Wanted: the holder for the fingertip end of an air bellows on a therapy glove.

Datum: the bellows' axis, with x pointing to the fingertip. The bellows' folds, 20 mm in diameter, end at x = -4.1 mm. A neck of 14 mm follows, and from x = -2.4 to 6.4 mm a closed cap of 16.4 mm. The part stands on a soft plastic rail's pad, 13 mm wide and 5.5 mm thick, whose flat top lies 10.5 mm under the axis from x = -4.8 to 8.8 mm. The rail is sewn to cloth, so nothing can be reached from below, and it is moulded on its side, so any recess in it must run straight across. The cap pushes forward and pulls back with up to 14.6 N at each stroke. The bellows is pressed in from the side. Five a glove, 150,000 a year.

The cap has to be caught in both directions, so the part is a frame round it: 12 mm long, 16 mm wide and 20.5 mm high, with 1.5 mm walls. The window is 9 mm long and leaves the cap 0.1 mm at each end. Under pressure the cap bears on the closed front wall. Under suction its rim pulls on the rear wall, whose 14 mm seat it overlaps by 1.2 mm. The seat's mouth is 12.6 mm, so the neck snaps in from the side.

Recesses in the rail can only run across it, which suggests T-feet that slide in sideways. There are two, 6.4 mm apart, because the thrust tips the block: 14.6 x 10.5 / 6.4 = 24 N on each. A head 4.4 mm wide and 10.4 mm long spreads that over the soft pad. One end of each head is chamfered to lead it in. Each recess is blind at its far end, and its mouth in the soft pad is 0.4 mm narrower on each side, so the head snaps in behind it and the block is kept from sliding out again.

The walls' feet are rounded to R1 inside the window, as they bend at every stroke. Acetal takes that and the snap.

The part in CadQuery (millimetres):

```python
"""Tip block. x is the brief's; z = 0 is the underside of the rail, 16 mm under the bellows' axis."""

import cadquery as cq

AXIS_H = 16  # bellows axis over the rail's underside
NECK_D = 14
PAD_H = 5.5
TEE_STEM = 2
TEE_HEAD = 4.4
TEE_W = 10.4
TEE_Z = (2.8, 4)
TEE_PITCH = 6.4
BLOCK_W, BLOCK_TOP, BLOCK_WALL, BLOCK_MOUTH = 16, 26, 1.5, 12.6
TIP_BLOCK_X = (-4, 8)
WINDOW_R = 0.3
TIP_FILLET = 1
TIP_SLOT = (TIP_BLOCK_X[0], NECK_D, BLOCK_MOUTH)


def outline(x0, x1, z0, z1, low_radius, high_radius):
    """A rectangle from (x0, z0) to (x1, z1) with its lower and upper corners rounded."""
    return (
        cq.Sketch()
        .polygon([(x0, z0), (x1, z0), (x1, z1), (x0, z1), (x0, z0)])
        .vertices("<Y")
        .fillet(low_radius)
        .reset()
        .vertices(">Y")
        .fillet(high_radius)
        .reset()
    )


def tee():
    """A T-foot that lies across the rail, with a lead-in at the end that goes in first."""
    head = (
        cq.Workplane("XY", origin=(0, 0, TEE_Z[0]))
        .box(TEE_HEAD, TEE_W, TEE_Z[1] - TEE_Z[0], centered=(True, True, False))
        .edges("|Z and <Y")
        .chamfer(0.8)
    )
    stem = cq.Workplane("XY", origin=(0, 0, TEE_Z[1])).box(
        TEE_STEM, TEE_W, PAD_H + 0.5 - TEE_Z[1], centered=(True, True, False)
    )
    return head.union(stem)


def block_slot(x, width, mouth):
    """The seat in a block's wall at x, and the way in to it from the side, which is narrower than the seat."""
    lip, flare = width / 2, (width - mouth) / 2
    return (
        cq.Workplane("YZ", origin=(x, 0, AXIS_H))
        .circle(width / 2 + 0.02)
        .extrude(BLOCK_WALL + 0.4, both=True)
        .polyline([
            (0, -mouth / 2),
            (0, mouth / 2),
            (-lip, mouth / 2),
            (-BLOCK_W / 2, mouth / 2 + flare / 2),
            (-BLOCK_W / 2, -mouth / 2 - flare / 2),
            (-lip, -mouth / 2),
        ])
        .close()
        .extrude(BLOCK_WALL + 0.4, both=True)
    )


span = TIP_BLOCK_X
sole = PAD_H

rear, front, floor, roof = span[0] + BLOCK_WALL, span[1] - BLOCK_WALL, sole + BLOCK_WALL, BLOCK_TOP - BLOCK_WALL

# half of the frame, drafted away from the middle, then its mirror image
window = (
    cq.Workplane("XZ")
    .placeSketch(outline(rear, front, floor, roof, TIP_FILLET, WINDOW_R))
    .extrude(BLOCK_W / 2, taper=-0.6)
)
part = (
    cq.Workplane("XZ")
    .placeSketch(outline(span[0], span[1], sole, BLOCK_TOP, 0.3, 2))
    .extrude(BLOCK_W / 2, taper=0.6)
    .cut(window)
    .mirror("XZ", union=True)
    .cut(block_slot(*TIP_SLOT))
)

for side in (-1, 1):
    part = part.union(tee().translate((sum(span) / 2 + side * TEE_PITCH / 2, 0, 0)))

result = part
```
